This part ends the drawbar of an HSK-E40 milling spindle. Pulled back, it spreads six fingers inside the holder and wedges them; pushed forward, it lets them fold and knocks the holder out. Distances run rearward from the tool face, with the drawbar fully back.

- Drawbar: M8 × 1 thread from 60 mm; ahead of it a 6 mm spout from 55 mm, with two side air outlets at 57.5 mm. Another part begins at 71 mm.
- Fingers: 16.8 mm across inside at 10.3 mm when spread, 12.4 mm when folded; 12.8 mm at their heels.
- Pull: 2.0 kN, to give at least 6.8 kN of clamping at a friction of 0.17.
- Stroke: 7 mm forward, with up to 2.6 kN of push.
- Holder's inner floor: at −8 mm. Knock it out 0.5 mm, adjustable from the nose.
- Let the cleaning air out sideways.
- 1 million changes; 600 a year.

A single slope cannot both open the fingers quickly and press them hard, so the cone has two.

- **35° slope:** spreads the fingers most of the way within 2.9 mm of travel. With friction (9.6°) it would press them out with only 2,000 / tan 44.6° = 2.0 kN.
- **9° slope:** does the clamping, with 2,000 / tan 18.6° = 5.9 kN outward. The claws turn that into an estimated 7.9 kN of clamping, still to be tested.
- **Waist:** 12.4 mm, where the folded fingers come to rest; it also slides in between their heels.
- **Tip:** stands 1.5 mm ahead of the tool face, so the stroke brings it to 8.5 mm, 0.5 mm past the holder's floor.
- **Adjustment:** one turn of the M8 × 1 thread moves the tip 1 mm. Flats on the tip take a spanner, and the 22 mm thread has room for a locking screw ahead of the drawbar.

Two 3 mm holes pass the air. Beside them 57 mm² remains: 2,600 / 57 = 46 MPa. The part is turned from 20MnCr5; the slopes are case-hardened and ground against wear, and the thread stays tough.

The model, in OpenSCAD:

```openscad
// Clamping cone. Its two slopes spread and wedge the fingers; its tip ejects the holder in the last 0.5 of the stroke.
// z runs rearward from the tip, which stands 1.5 ahead of the tool face; names in _AT written in capitals, except
// THREAD_AT, are distances behind that face.

$fn = 96;
eps = 0.01;

function slope_length(large, small, angle) = (large - small) / 2 / tan(angle);

M8 = 8;
EDGE = 0.3;
FINGER_AT = 6;
FOLD = 4.1;
TIP_BORE = 19.4;
KNEE_BORE = 18;
SHANK_BORE = 16.8;
LIFT = 35;
RAMP = 9;
CONE_AT = -1.5;
CONE_D = 18.5;
CREST_D = 16.4;
WAIST_D = 12.4;
KNEE_AT = FINGER_AT + slope_length(TIP_BORE, KNEE_BORE, LIFT + FOLD);
SHANK_AT = KNEE_AT + slope_length(KNEE_BORE, SHANK_BORE, RAMP + 1);  // a clamped finger leans 1 degree
DRAWBAR_AT = 55;
STOP_COLLAR_AT = 71;
BLOW_D = 3;
SPOUT_L = 5;
CONE_L = STOP_COLLAR_AT - 2 - CONE_AT;
THREAD_AT = CONE_L - 22;
TIP_EDGE = 1;
FLAT_REACH = 8;
FLAT_L = 4;
OUTLET_DEPTH = 5;

ramp = SHANK_AT - CONE_AT - slope_length(CONE_D, SHANK_BORE, RAMP);
crest = ramp + slope_length(CONE_D, CREST_D, RAMP);
waist = crest + slope_length(CREST_D, WAIST_D, LIFT);

module polar(circle, angle, z) {
    rotate(angle) translate([circle / 2, 0, z]) children();
}

module turned() {
    rotate_extrude()
        polygon([
            // outside
            [CONE_D / 2 - TIP_EDGE, 0],
            [CONE_D / 2, TIP_EDGE],
            [CONE_D / 2, ramp],
            [CREST_D / 2, crest],
            [WAIST_D / 2, waist],
            [WAIST_D / 2, CONE_L - EDGE],
            [WAIST_D / 2 - EDGE, CONE_L],
            // bore
            [M8 / 2, CONE_L],
            [M8 / 2, THREAD_AT],
            [(M8 + 0.5) / 2, THREAD_AT],
            [(M8 + 0.5) / 2, 0]
        ]);
}

module milled() {
    for (angle = [0, 180])
        polar(2 * FLAT_REACH, angle, -eps)
            translate([0, -1.5 * FLAT_REACH, 0])
                cube([FLAT_REACH, 3 * FLAT_REACH, FLAT_L + eps]);
}

// cleaning air outlets
module drilled() {
    for (angle = [90, 270])
        polar(WAIST_D, angle, DRAWBAR_AT + SPOUT_L / 2 - CONE_AT)
            rotate([0, -90, 0])
                translate([0, 0, -eps])
                    cylinder(d = BLOW_D, h = OUTLET_DEPTH + eps);
}

difference() {
    turned();
    milled();
    drilled();
}
```
